- Connects a plug's card edge to the base board of a surge protector. Plugs are changed live.
- Datum: Y up from the rail's underside, Z from the product's back face.
- The card is 1.0 thick, centred on Z 2.2, with gold fingers on both faces. It comes from above and ends at Y 42.2; its slot opens at Y 46.5, in a wall whose underside is at Y 45.65.
- The base board lies at Z 1.7 to 2.7 and ends at Y 33.6. It has 1.2 mm holes at Y 28.3 and 31.9, in which the contact must stand in line for soldering.
- Walls at Z 0.8 and 5.4.
- The next contact is as near as 1.8 mm, centre to centre.
- Surge: 5 kA, 8/20 µs.
- Force on each face of the card: 4 to 9 N.
- Needed: 600,000 a year.

A flat fork standing on edge puts thick metal in the path and takes only its own 0.8 mm of the 1.8 mm pitch. It is blanked from phosphor bronze, which springs and conducts, then tumbled smooth, nickel plated and gold plated.

Two prongs grip the card, so each carries 2.5 kA through about 0.6 x 0.8 mm. Their rounded points stand 0.64 mm apart, and the card spreads each by 0.18 mm. The prongs are 9 mm long from root to contact point, and taper from 1.6 mm to 0.65 mm over the first 6.6 mm, which spreads the bending. The force is estimated at 7 N. The stress where the taper ends is then 7 x 2.4 / (0.8 x 0.65² / 6) = 300 MPa, well within hard bronze.

Below Y 33.6 the fork rests on the board. Its two pins, 0.9 x 0.8 mm, measure 1.2 mm corner to corner and fill their holes.

CAD program (FreeCAD, mm):

```python
"""Socket contact, lying flat: X here is the product's Y, Y is the product's Z, and Z is the fork's thickness."""

import math

import FreeCAD as App
import Part
from FreeCAD import Vector

BOARD_Z, BOARD_T, PIN_END = 1.7, 1, 1
DECK, CARD_Z = BOARD_Z + BOARD_T, BOARD_Z + BOARD_T / 2
FORK_T, FORK_PINS, FORK_PIN_W, FORK_NIP, CONTACT_Y = 0.8, (31.9, 28.3), 0.9, 0.18, 44.4  # 7 N a prong
PIN = [(-1, DECK + 0.1), (-1, PIN_END), (1, PIN_END), (1, DECK + 0.1)]
FORK_PRONG = [(42, 0.6, 2), (CONTACT_Y - 1, 0.6, 0.5), (CONTACT_Y, BOARD_T / 2 - FORK_NIP - 0.04, 0.8), (45.5, 0.65, 0.2), (45.5, 1.1, 0.2), (42, 1.25, 2)]
FORK_EDGE = [
    *[(y, CARD_Z - off, r) for y, off, r in FORK_PRONG[::-1]], (35.4, 2.55, 0.35), (35.4, 3.3, 0.35), *[(y, CARD_Z + off, r) for y, off, r in FORK_PRONG],
    (35, 5, 0.5), (FORK_PINS[1] - FORK_PIN_W / 2, 5, 0.3),
    *[(y + s * FORK_PIN_W / 2, z, 0.3) for y in FORK_PINS[::-1] for s, z in PIN][1:],
    (34, DECK, 0.3), (34, 0.95, 0.3)]


def outline(*points):
    """A face through corners (x, y, fillet)."""
    corners = [Vector(x, y, 0) for x, y, r in points]
    arcs = []
    for i, corner in enumerate(corners):
        radius = points[i][2]
        before = (corner - corners[i - 1]).normalize()
        after = (corners[(i + 1) % len(corners)] - corner).normalize()
        half_turn = before.getAngle(after) / 2
        setback = radius * math.tan(half_turn)
        inward = (after - before).normalize()
        middle = corner + inward * (radius / math.cos(half_turn) - radius)
        arcs.append((corner - before * setback, middle, corner + after * setback))

    edges = []
    for i, (start, middle, end) in enumerate(arcs):
        edges.append(Part.LineSegment(arcs[i - 1][2], start).toShape())
        edges.append(Part.Arc(start, middle, end).toShape())
    return Part.Face(Part.Wire(edges))


def flat(edge, thickness):
    return outline(*edge).extrude(Vector(0, 0, thickness))


result = flat(FORK_EDGE, FORK_T)
Part.show(result)
```
